This is the main member of a drone's boom. It hangs under the wing and carries a lift rotor and half the tail behind it. Distances are from its front end.

- Length 520 mm. At the front it takes a plug for a thinner tube, at the rear a motor mount. Both are bonded and located by 3 mm pins from below, at 4 and 508.
- The wing's feet are cut to a 30 mm outside diameter. Their M5 bolts come from above at 50 and 210, into tapped plugs inside.
- Six 4 mm motor leads and a 3 mm signal lead enter from above, between 124 and 170, and run inside both ways. A plastic liner, 45.7 x 10.7 mm outside, keeps them off the tube's edges there.
- Loads, hover and cruise taken separately: 60 N up from each of two rotors at once, one 351 mm behind the rear bolt and one on the thinner tube, 413 mm ahead of the front bolt; or 35 N from the tail, 720 mm behind the rear bolt.
- The rear rotor should move no more than about 2 mm under its thrust.
- -10 to 40 °C.
- 48 a year.

Stiffness and room for the leads settle this tube, not strength. Drawn 7075, 30 x 1.2 mm, has a second moment of area of 11,280 mm⁴. The rear rotor's 60 N at 351 mm then moves it about 1.6 mm, counting the bending between the bolts. The front rotor's thrust and the slot bring that to about 1.9 mm in the hover. The 27.6 mm bore has room for the leads.

The worst moment is the tail's, 35 N x 0.72 m = 25 N m at the rear bolt. With the bolt hole taken off, the stress there is about 40 MPa. In the hover the two rotors put 23 N m on the slot, and with the slot taken off that gives about 45 MPa, the highest in the tube and about a tenth of the yield strength of 7075-T6.

It is sawn from stock, and a slot 46 x 11 mm with round ends is milled in the top for the leads. The 5.5 mm bolt holes go through the upper wall only, since the bolts end in plugs inside, and the pin holes through the lower wall only. The opposite wall stays whole each time. All holes are drilled in one jig that locates on the slot, so rotor and wing line up.

The part in CadQuery (millimetres):

```python
"""Boom tube: z runs aft from its front end, and y down. In the constants, places along the boom are measured from the drone's nose, but the pins' from the tube's ends."""

import cadquery as cq


BOOM_BOLTS = [(530, 331, 50), (690, 316, 35)]
BOLT_HOLE = 5.5
LEAD_SLOT = (604, 650, 11)
BOOM_TUBE = (30, 1.2)
BOOM_TUBE_Y = (480, 1000)
REDUCER_PIN = (3, 5, 4)
MOUNT_PIN = (3, 4, 12)


def tube(size, length):
    return cq.Workplane("XY").circle(size[0] / 2).circle(size[0] / 2 - size[1]).extrude(length)


MOUNT_PIN_Y = BOOM_TUBE_Y[1] - MOUNT_PIN[2]
REDUCER_PIN_Y = BOOM_TUBE_Y[0] + REDUCER_PIN[2]
TUBE_SLOT = (LEAD_SLOT[0] - BOOM_TUBE_Y[0], LEAD_SLOT[1] - BOOM_TUBE_Y[0], LEAD_SLOT[2])  # from, to and width, along the tube

z0, z1, width = TUBE_SLOT
slot = cq.Workplane("XZ").center(0, (z0 + z1) / 2).slot2D(z1 - z0, width, 90).extrude(BOOM_TUBE[0])
pins = (
    cq.Workplane("XZ")
    .pushPoints([(0, y - BOOM_TUBE_Y[0]) for y in (REDUCER_PIN_Y, MOUNT_PIN_Y)])
    .circle(MOUNT_PIN[0] / 2)
    .extrude(-BOOM_TUBE[0])
)
bolts = (
    cq.Workplane("XZ")
    .pushPoints([(0, y - BOOM_TUBE_Y[0]) for y, _, _ in BOOM_BOLTS])
    .circle(BOLT_HOLE / 2)
    .extrude(BOOM_TUBE[0])
)

result = tube(BOOM_TUBE, BOOM_TUBE_Y[1] - BOOM_TUBE_Y[0]).cut(slot).cut(pins).cut(bolts)
```
